Design the shelf that carries the video unit over the boards of a small quadcopter. The unit is 44 long, 38 wide and 14.5 high, centred on (0, 0.8), and is held by 2.5 mm cable ties. Coordinates run from midway between the rotors, x right and y forward.

The shelf stands on three M2 posts at (±13.3, 37) and (0, -44). An antenna mount sits on top, held by M2 screws at (±5, -30.7), and the cover's M2 screw comes up at (0, -34.7). A camera nods between x ±10.2, so leave that open ahead of y 34; its guards rest on the shelf's front ends at y 40.5. Leads drop from the unit to the boards below. Propellers 63.5 mm across turn about (±51.5, 39) and (±50, -39).

A hard landing makes the unit push down with 10.6 N. Carbon sheet isn't available. Yearly need: 3,000.

The load is light but the span is long: 81 mm between the front posts and the tail post. Woven glass epoxy, 1.6 mm thick, is enough, and a flat sheet can be drilled and routed in one setting.

The shelf is 38 mm wide under most of the unit, no wider than what it carries, and tapers to the tail post. Three notches on each edge, 0.9 mm deep, stop the ties from sliding along.

Seven long hexagonal windows, 9 mm wide, take out about 760 mm² × 1.6 mm, or 2.2 g. The unit covers nearly all of them, so the leads drop through two 3 mm holes at its back edge, which reach 1.8 mm out behind it. The weakest section crosses three windows and a pair of notches, where 9.2 mm of width remains. With the load taken at the unit's middle, the bending moment there is about 190 N mm and the section modulus 3.9 mm³, which gives 49 MPa, well inside what the laminate takes.

Two prongs run forward to the front posts and leave the camera its opening.

The model, in CadQuery:

```python
"""Deck. The video unit's shelf. The origin lies under it, midway between the rotors."""

import math

import cadquery as cq

FRAME_HOLE = 2.2  # for the M2 screws of the posts, the antenna mount and the cover
DECK_T = 1.6
POST_X, POST_Y, TAIL_Y = 13.3, 37, -44
POSTS = [(-POST_X, POST_Y), (POST_X, POST_Y), (0, TAIL_Y)]
BOSS_Y = -34.7  # the cover's screw runs up through the deck here
CAMERA_W, CAMERA_PLAY = 20, 0.4  # HD camera, across its mounting faces
BAY_X = (CAMERA_W + CAMERA_PLAY) / 2
PRONG_X, PRONG_Y = POST_X + 3.3, 40.5
VIDEO_W = 38
NOTCH_Y, NOTCH_W, NOTCH_DEPTH, NOTCH_R = (-9.3, 4.5, 15), 4.4, 0.9, 1.2  # for cable ties
NOTCHES = [(VIDEO_W / 2 - depth, y + way * (NOTCH_W / 2 - depth), NOTCH_R, 0)
           for y in NOTCH_Y for way, depth in ((-1, 0), (-1, NOTCH_DEPTH), (1, NOTCH_DEPTH), (1, 0))]
DECK = [(0, -47.5, 0, -0.9), (3.7, -44.6, 0, 0), (5.6, -35.6, 2, 0), (7.2, -34.8, 2, 0), (10.8, -29.9, 1.5, 0),
        (9.8, -27.3, 2, 0.9), (VIDEO_W / 2, -14.3, 2, 0), *NOTCHES, (VIDEO_W / 2, 18.6, 2, 0), (15, 25, 6, 0),
        (PRONG_X + 0.4, 32.5, 6, 0), (PRONG_X - 0.3, PRONG_Y, 1, 0), (BAY_X, PRONG_Y, 1, 0),
        (BAY_X, 31.5, 4, 0), (0, 25.8, 6, 0)]
HEX_W, HEX_PITCH, HEX_POINT, HEX_R = 9, 11, 2.6, 1.2
HEX_ROWS = [(18.2, 13.6, 2), (3.6, 16, 3), (-11.4, 13.6, 2)]  # y, length, count
LEAD_HOLE, LEAD_X, LEAD_Y = 3, 5, -21.5
MOUNT_X, MOUNT_Y = 5, -30.7
MOUNT_SCREWS = [(-MOUNT_X, MOUNT_Y), (MOUNT_X, MOUNT_Y)]


def both_sides(half):
    """A whole outline from one half; corners on x = 0 are shared."""
    back = [(-x, y, r, half[k - 1][3] if k else 0) for k, (x, y, r, _) in enumerate(half)][::-1]
    first = half[:-1] if half[-1][0] == 0 else half
    return first + (back[:-1] if half[0][0] == 0 else back)


def plate(corners):
    """A plate bounded by lines and arcs, anticlockwise through the corners."""
    profile = cq.Workplane("XY").moveTo(*corners[0][:2])
    for (_, _, _, hollow), following in zip(corners, corners[1:] + corners[:1]):
        if hollow:
            profile = profile.sagittaArc(following[:2], hollow)
        elif following is not corners[0]:
            profile = profile.lineTo(*following[:2])
    body = profile.close().extrude(DECK_T)
    for radius in sorted({r for _, _, r, _ in corners if r}):
        points = [(x, y) for x, y, r, _ in corners if r == radius]
        body = (
            body.edges("|Z")
            .filter(lambda e: any(math.hypot(e.Center().x - x, e.Center().y - y) < 0.01 for x, y in points))
            .fillet(radius)
        )
    return body


deck = plate(both_sides(DECK))

for y, length, count in HEX_ROWS:
    flank = length / 2 - HEX_POINT
    half = [(0, -length / 2), (HEX_W / 2, -flank), (HEX_W / 2, flank), (0, length / 2)]
    cell = plate(both_sides([(*corner, HEX_R, 0) for corner in half])).translate((0, y, 0))
    for k in range(count):
        deck = deck.cut(cell.translate(((k - (count - 1) / 2) * HEX_PITCH, 0, 0)))

deck = (
    deck.faces(">Z").workplane(origin=(0, 0, DECK_T))
    .pushPoints([(LEAD_X, LEAD_Y), (-LEAD_X, LEAD_Y)])
    .hole(LEAD_HOLE)
    .faces(">Z").workplane(origin=(0, 0, DECK_T))
    .pushPoints([*POSTS, *MOUNT_SCREWS, (0, BOSS_Y)])
    .hole(FRAME_HOLE)
)

result = deck
```
